Each end of a delta robot's forearm rod needs a head that holds a bearing cup on a ball and joins it to the rod's tube. 3,600 are needed a year.

In mm from the ball's centre, x along the rod, z away from the ball's stud:
- Cup: a 21 half sphere with a straight skirt to z = −3, pressed in lightly. Worn cups must come out again.
- Stud: along −z, with a 16 collar that starts 21 from the centre. The rod swings 48 degrees any way.
- Tube: carbon fibre, 16 outside, 13 bore, starting at x = 49.
- A spring yoke swings on a 4 pin along y at x = 41, which stays fixed in this part. The yoke's eyes are 19.2 apart. Its two springs pull it toward −z with 94 N in all, which keeps the cup on the ball.
- Load: up to 600 N along the rod, both ways.
- Light, as it is accelerated hard; wet surroundings.

At 3,600 a year, a small, light shape with a round pocket is a die casting: aluminium A380, painted.

The head is a 14.5 mm radius ball round the 21 mm pocket, which leaves a 4 mm wall. A 2.5 mm hole through its crown lets a pin push a worn cup out. The neck is only 15.5 mm thick beside the head, and the open side slopes away, so the stud's collar passes at 48 degrees of swing. It then grows to 18.5 mm, which fills the yoke with 0.35 mm to spare each side. The pin hole is 3.97 mm, so the pin is held.

A spigot 12.8 mm thick and 20 mm long is bonded into the tube. Its 800 mm² carry 600 N at 0.75 MPa. The springs' 94 N, 41 mm from the ball's centre, also bend the joint with 3.9 N m, which adds 1.5 MPa at most: 2.2 MPa in all, where a structural epoxy holds 15 or more. Carbon fibre corrodes bare aluminium in the wet, so the glue has 0.05 mm glass beads in it to keep the two apart, and must also cover the shoulder that the tube's end meets. A tapered core hole from the spigot's end keeps the walls thin and draws out of the die. It starts at x = 16, which leaves 2 mm of wall between its tip and the sloping underside beside the head. Starting at 14, it would leave only 0.9 mm, too little to cast reliably in A380.

The part in OpenSCAD (millimetres):

```openscad
// Socket.

$fn = 96;

eps = 0.01;

LEAD_IN = 0.5;
HEAD_R = 14.5;
CUP_D = 21;
CUP_SKIRT = 3;
CUP_EJECTOR = 2.5;
NECK_D = 18.5;
NECK_SLIM = 15.5;
NECK_FULL = 36;
NECK_L = 49;
SPIGOT_D = 12.8;
SPIGOT_L = 20;
NECK_CORE = [8, 16];  // the core's tip stays 2 mm from the sloping underside
TUBE_D = 16;
PIN_X = 41;
PIN_D = 4;

// A round piece along the x axis, from (x, radius) points.
module revolve_x(points) {
    rotate([0, 90, 0])
        rotate_extrude()
            polygon([for (p = points) [p[1], p[0]]]);
}

module socket_casting() {
    neck = [
        [0, 0], [0, NECK_SLIM / 2], [18, NECK_SLIM / 2],
        [NECK_FULL, NECK_D / 2], [NECK_L - 3, NECK_D / 2],
        [NECK_L, TUBE_D / 2], [NECK_L, SPIGOT_D / 2],
        [NECK_L + SPIGOT_L - 1, SPIGOT_D / 2],
        [NECK_L + SPIGOT_L, SPIGOT_D / 2 - 0.6],
        [NECK_L + SPIGOT_L, 0]
    ];
    difference() {
        union() {
            sphere(HEAD_R);
            revolve_x(neck);
        }
        // the flat rim and the sloping underside
        rotate_extrude()
            polygon([
                [0, -CUP_SKIRT], [HEAD_R, -CUP_SKIRT],
                [HEAD_R + 12, -CUP_SKIRT - 8],
                [HEAD_R + 12, -HEAD_R - 1], [0, -HEAD_R - 1]
            ]);
        // the cup
        rotate_extrude()
            polygon(concat(
                [for (a = [90:-3.75:0]) CUP_D / 2 * [cos(a), sin(a)]],
                [
                    [CUP_D / 2, 0.4 - CUP_SKIRT],
                    [CUP_D / 2 + 0.4, -CUP_SKIRT],
                    [CUP_D / 2 + 0.4, -CUP_SKIRT - eps],
                    [0, -CUP_SKIRT - eps]
                ]
            ));
    }
}

// The hole that keeps the neck's wall thin
module neck_core(beyond = 0) {
    r = NECK_CORE[0] / 2 - 1;
    start = NECK_CORE[1];
    end = NECK_L + SPIGOT_L + beyond;
    revolve_x(concat(
        [for (a = [0:3.75:90]) [start + r - r * cos(a), r * sin(a)]],
        [[end, r + (end - start) * tan(1.2)], [end, 0]]
    ));
}

difference() {
    socket_casting();
    neck_core(beyond = eps);

    // pin hole
    translate([PIN_X, 0, 0])
        rotate([-90, 0, 0])
            cylinder(h = 2 * NECK_D, r = (PIN_D - 0.03) / 2, center = true);

    // lead-in of the pin hole
    translate([PIN_X, NECK_D / 2 - 2 * LEAD_IN, 0])
        rotate([-90, 0, 0])
            cylinder(h = 2 * LEAD_IN + eps, r1 = PIN_D / 2 - LEAD_IN, r2 = PIN_D / 2 + LEAD_IN + eps);

    // ejector hole
    cylinder(h = HEAD_R + eps, r = CUP_EJECTOR / 2);
}
```
